- Carries a video transmitter and its sheet metal cover on the back of a robot's turret.
- Datum: the turret's middle plane and the top of its floor plate.
- Turret wall: 2 mm sheet, with M5 screws coming out through it 150 mm either side of the middle, 35 and 115 mm up. The transmitter's lead leaves it 95 mm left of the middle, 65 mm up.
- Transmitter: 0.3 kg, on a foot with two M4 screws at 120 and 136 mm left, 51 mm up.
- Cover: its end sheets are 332 mm apart inside and 133 mm high. Each is held by two M4 screws from the side, 5 mm behind the turret wall, 17 and 97 mm up.
- Vibration on tracks, and rain. 40 a year.

Screws arrive from four directions here, and a thick flat plate can take them all without brackets. Ten millimetres is set by the cover: its M4 screws enter the plate's end faces in the middle of the thickness, with 3 mm of metal on each side. The same thickness gives the M5 screws from the turret 8 mm of thread.

The outline, 331 × 133 mm, leaves 0.5 mm at each end of the cover for paint. A plate of the full 332 mm would be 0.3 mm too long to enter the cover, with 0.08 mm of powder on each of the four faces that meet. This one goes in with 0.7 mm to spare; the M4 screws then draw the end sheets in, and the liquid gasket that beds the cover fills what is left. A window of 240 × 87 mm lets the lead through and removes 0.56 kg. It stops 110 mm left of the middle, where the transmitter's foot needs solid plate, and 130 mm on the other side.

It is laser-cut from 5052 sheet, drilled, tapped and powder-coated.

The model, in CadQuery:

```python
"""Pack plate, in the robot's frame: x points left from the turret's middle plane, y to the rear and z up.

The outside of the turret's wall is at y = 178, and the top of its floor plate at z = 455.
"""

import cadquery as cq

TURRET_Y = (-127, 178)
BASE_TOP = 455
SKIN = 2
PACK_X, PACK_Z = 168, 588
PAINT_ROOM = 0.5  # at each end, for the powder on the plate and on the cover
THICKNESS = 10
M4_PITCH = 0.7

PACK_SCREWS = [(x, z) for x in (-150, 150) for z in (490, 570)]  # M5
TRANSMITTER_SCREWS = [(120, 506), (136, 506)]  # M4
PACK_COVER_SCREWS = [(TURRET_Y[1] + 5, z) for z in (472, 552)]  # M4 x 12, from each end

wall = cq.Workplane("XZ", origin=(0, TURRET_Y[1], 0))

window = (
    wall.moveTo((-130 + 110) / 2, (478 + 565) / 2)
    .rect(110 + 130, 565 - 478)
    .extrude(-THICKNESS)
    .edges("|Y")
    .fillet(12)
)

plate = (
    wall.moveTo(0, (BASE_TOP + PACK_Z) / 2)
    .rect(2 * (PACK_X - SKIN - PAINT_ROOM), PACK_Z - BASE_TOP)
    .extrude(-THICKNESS)
    .cut(window)
    .copyWorkplane(wall)
    .pushPoints(PACK_SCREWS)
    .hole(5)
    .copyWorkplane(wall)
    .pushPoints(TRANSMITTER_SCREWS)
    .hole(4)
)

# Blind tapped holes with the core drill's run-out
depth = 12 - SKIN + 1.5 * M4_PITCH
end = cq.Workplane("YZ", origin=(PACK_X - SKIN, 0, 0)).pushPoints(PACK_COVER_SCREWS)
taps = end.circle(4 / 2).extrude(-depth).union(
    end.circle((4 - M4_PITCH) / 2).extrude(-(depth + 2 * M4_PITCH))
)

result = plate.cut(taps).cut(taps.mirror("YZ"))
```
